Please design the front wheel's tyre for a self-driving toy car, 400,000 a year. It isn't driven. It must roll easily, and skid sideways on smooth floors when the drive swings the toy round.

Datum: the end face of the boss on the car's side, on the wheel's axis; distances run outward. A fixed 3 mm steel pin stands out of the boss, and its 5.5 mm head begins at 9.5 mm. The axis is 22.5 mm above the floor. The car's side wall is at -6 mm, a blade crosses the wheel's face at 15.5 mm, and the wheel arch leaves a radius of 23.7 mm.

A decorative hub cap with seven spokes, open between them, sits in the outside, and its centre hides the pin. It is 28.8 mm across and its rim is 3 mm deep. Three legs, 4 mm wide, reach 6.5 mm further in and end in outward barbs of 0.6 mm.

The tyre carries only the car's side body, about 30 g.

The axle height makes the tyre 45 mm across. It has to skid, so it is hard PP rather than rubber, and PP also runs well on a steel pin.

It is hollow and open toward the car. A thin dish carries a sleeve 9.1 mm long, which has 0.4 mm of end play between boss and pin head. The bore is 3.15 mm at its narrow end. A long sleeve keeps a light wheel from wobbling.

The tyre is 16 mm wide, from -1.5 to 14.5 mm, so it clears the blade by 1 mm in the middle of its end play, and by 0.8 mm when it runs against the pin's head.

Outside, a seat 3.8 mm deep takes the cap. Three windows in its floor let the legs through, and the barbs catch under a skirt inside. The skirt's edge faces the open side, so the mould's core forms that catch without slides.

The tread's notches and grooves all run out to one end or the other, so two mould halves draw straight off.

CAD program (CadQuery, mm):

```python
"""Front tyre."""

import math
import cadquery as cq

PLAY, GEAR_PLAY = 0.2, 0.15  # the gap on each side of a hub leg; the running fit on the pin, on the diameter
SEAT = 1.3
AXLE_D = 3
WHEEL_R = 22.5
FRONT_TYRE = (37, 16)
FRONT_SLEEVE = (38.7, 47.8)
TYRE_EYE = 3
HUB_R = 14.4
HUB_SEAT = 3.8
HUB_LEGS = 3
HUB_LEG = (6.5, 4, 1.1)
TREAD_BAND, LUGS, TREAD_RIBS = 5, 20, 60


def lean(height, draft):
    return abs(height) * math.tan(math.radians(draft))


def around(shape, count, start=0):
    """Copies of a shape, evenly turned about the wheel's axis."""
    return cq.Workplane("XY").polarArray(0, start, 360, count).eachpoint(lambda loc: shape.val().moved(loc))


def leg_windows(width):
    """Where the hub's legs pass the floor of its seat"""
    floor, half = width - HUB_SEAT, HUB_LEG[1] / 2 + PLAY
    window = (
        cq.Workplane("XY", origin=(HUB_R - 1.9, 0, floor - 2.6))
        .box(2.9, 2 * half, 2.6, centered=(False, True, False))
        .intersect(cq.Workplane("XY").circle(HUB_R + 0.05).extrude(width))
    )
    return around(window, HUB_LEGS)


def notch(z0, z1, r):
    """A gap between two lugs, from radius r outward, narrowing from z0 toward z1."""
    length, inset = WHEEL_R + 2 - r, lean(z1 - z0, 3)
    return (
        cq.Workplane("XY", origin=(r + length / 2, 0, z0))
        .rect(length, 3)
        .workplane(offset=z1 - z0)
        .rect(length - 2 * inset, 3 - 2 * inset)
        .loft(ruled=True)
    )


def groove(z0, z1):
    """A right-angled groove between two tread ribs, narrowing from z0 toward z1."""
    tip, back, inset = WHEEL_R - 0.65, WHEEL_R + 0.3, lean(z1 - z0, 1)

    def vee(a, b):
        return [(a, 0), (b, a - b), (b, b - a)]

    return (
        cq.Workplane("XY", origin=(0, 0, z0))
        .polyline(vee(tip, back)).close()
        .workplane(offset=z1 - z0)
        .polyline(vee(tip + inset * math.sqrt(2), back - inset)).close()
        .loft(ruled=True)
    )


def tyre(face, width, sleeve):
    """A hard, hollow tyre, open on its inner side at z = 0. Its dish carries the sleeve on which it runs, and the hub's legs catch under its skirt.

    z points outward, and z = 0 lies at -1.5 mm from the boss's end face. face and sleeve are measured from the car's middle, where the boss ends at 38.5 mm.
    """
    shoulder, seat, way, (start, end) = (width - TREAD_BAND) / 2, HUB_R + 0.05, (AXLE_D + GEAR_PLAY) / 2, (w - face for w in sleeve)
    mouth, floor, skirt = way + lean(end - start, 0.55), width - HUB_SEAT, width - HUB_SEAT - HUB_LEG[0]
    profile = [
        (WHEEL_R - 2.1, 0), (WHEEL_R - 0.7, 0), (WHEEL_R - 0.2, shoulder), (WHEEL_R, shoulder), (WHEEL_R - 0.1, width - shoulder), (WHEEL_R - 0.2, width - shoulder), (WHEEL_R - 0.6, width - 1),
        (WHEEL_R - 1.8, width - 0.15), (WHEEL_R - 4.5, width), (HUB_R + 0.5, width - 0.2), (seat, width - 1), (seat, floor),
        (HUB_R - 1.6, floor), (TYRE_EYE + 1.2, 4.2), (TYRE_EYE, 4.2),
        (TYRE_EYE - 0.1, end), (way, end), (mouth, start + 0.3), (mouth + 0.3, start), (TYRE_EYE - 0.05, start), (TYRE_EYE, 2.8), (TYRE_EYE + 1.8, 2.8),
        (HUB_R - 1, floor - SEAT), (seat, floor - SEAT), (seat + 0.07, skirt), (HUB_R + 1.3, skirt), (HUB_R + 1.45, width - 1.6), (WHEEL_R - 3.2, width - 1.6), (WHEEL_R - 2.3, width - 2.6),
    ]
    return (
        cq.Workplane("XZ")
        .polyline(profile).close()
        .revolve(360, (0, 0, 0), (0, 1, 0))
        .cut(leg_windows(width))
        .cut(around(notch(width + 1, width - shoulder, WHEEL_R - 1.2), LUGS))
        .cut(around(notch(-1, shoulder, WHEEL_R - 1.35), LUGS))
        .cut(around(groove(width, shoulder + 0.6), TREAD_RIBS, 180 / TREAD_RIBS))
    )


result = tyre(*FRONT_TYRE, FRONT_SLEEVE)
```
